Our field robot doses crop spray through two of these, one for each liquid. At 1 bar each should pass about 1.4 ml/s of water, as a straight jet whose drops are larger than 0.5 mm. A jet breaks into drops of about 1.9 times its bore. The strainer upstream passes grains up to 0.18 mm.

It sits in a printed nylon boss with a hole of 5.2 mm, 9 mm deep, and is glued in. In one place a spinning disc lies 24.6 mm from the boss's outer face, measured along the hole's axis, which meets the disc at 30.5°; keep at least 2 mm off it. On the outer side comes a hose of 5 mm bore, held by a cable tie 3.6 mm wide, at up to 2 bar. The hose gets pulled now and then. Herbicides and insecticides must not attack it. We need two this year.

The orifice sets the dose: at 1 bar, a 0.4 mm hole passes 0.8 x 0.126 mm² x 14.1 m/s = 1.4 ml/s. Its drops come to 1.9 x 0.4 = 0.76 mm, and it is twice as wide as the largest grain. I keep it only 1 mm long, so that a fine drill survives; behind it the bore is 3 mm.

The stem is 5 mm across and runs 15 mm from the collar. That fills the whole boss with glue length, puts the tip 6 mm beyond it, and leaves 2.7 mm to the disc. An 8 mm collar sets the depth and takes the push when the hose goes on.

The barb is 10 mm long with a ridge of 6 mm, behind which the tie squeezes the hose.

Stainless 303 resists the chemicals and cuts cleanly. Both pieces are turned from bar: the orifice is drilled from the outlet, and the bore meets it from the other end.

The part in CadQuery (millimetres):

```python
"""Nozzle."""

from math import radians, tan
import cadquery as cq

NOZZLE_D = 5
NOZZLE_STEM = 15
NOZZLE_COLLAR = (8, 2)
NOZZLE_BARB = (6, 10)
NOZZLE_BORE = 3
ORIFICE_D, ORIFICE_L = 0.4, 1  # in each nozzle's tip; it meters the flow
DRILL_POINT = tan(radians(20))  # depth of a drill's cone over its radius


def turned(profile):
    """A profile of (radius, z), revolved about z."""
    return cq.Workplane("XZ").polyline(profile).close().revolve(360, (0, 0, 0), (0, 1, 0))


def nozzle_profile():
    """The outside from the barb's tip to the outlet."""
    stem, (collar, thick), (barb, length) = NOZZLE_D / 2, NOZZLE_COLLAR, NOZZLE_BARB
    tip = thick + length
    return [
        (stem - 0.3, tip),
        (barb / 2, tip - 4),
        (barb / 2, tip - 4.5),
        (stem, tip - 6.5),
        (stem, thick),
        (collar / 2, thick),
        (collar / 2, 0),
        (stem, 0),
        (stem, -NOZZLE_STEM),
    ]


outside, bore, orifice, floor = nozzle_profile(), NOZZLE_BORE / 2, ORIFICE_D / 2, ORIFICE_L - NOZZLE_STEM
nozzle = turned(
    [
        (bore, outside[0][1]),
        *outside,
        (orifice, -NOZZLE_STEM),
        (orifice, floor),
        (bore, floor + (bore - orifice) * DRILL_POINT),
    ]
)

result = nozzle
```
